A hard-chromed rod, 29.96 mm across, slides 12 mm up and down through the aluminium end wall of an air cylinder. It needs a guide there, and the same part must close the pocket of the rod's O-ring.

Measured from the cylinder's ceiling, the seat is 38 H7, bare metal, 6 deep, with a 0.5 mm lead-in. The pocket behind it is 34.2 across. The piston's hub strikes the ceiling at the end of its stroke, so nothing may stand out of the seat. Three equal jaws balance most of the side load. The guide is greased once at assembly, sees 0.7 MPa, and must stay tight up to 80 °C. The product sells 600 a year, with one of these in each.

The rod is hard and the grease has to last, so the guide is phosphor bronze, turned and bored in one chucking from tube to keep both diameters true to each other.

It is held by its press fit alone. The outside is 38.09, turned to IT7, which leaves at least 0.04 mm of interference in the widest H7 seat. Aluminium grows more than bronze, but from 20 to 80 °C that costs only about 0.013 mm on this diameter.

Pressing closes the bore, so it is made 30.06 and should end near 30.00, with 0.04 mm of play on the rod. This is to be gauged on the first ones.

The length of 6 fills the seat, flush with the ceiling, and the inner end forms the wall of the seal's pocket. Chamfers of 0.3 on all edges help it into the seat and the rod into it.

The part in CadQuery (millimetres):

```python
"""Rod bush. Guides the rod and closes the pocket of its seal"""

import cadquery as cq

ROD_D = 30
BUSH_PRESS = 0.09
BUSH_CLOSING = 0.06  # the bush is bored this much over size, as pressing it in closes it
BREAK = 0.3  # small chamfers, mouths of holes
BUSH_D, BUSH_L = 38, 6

bush = (
    cq.Workplane("XY")
    .circle((BUSH_D + BUSH_PRESS) / 2)
    .circle((ROD_D + BUSH_CLOSING) / 2)
    .extrude(BUSH_L)
    .edges("%CIRCLE")
    .chamfer(BREAK)
)

result = bush
```
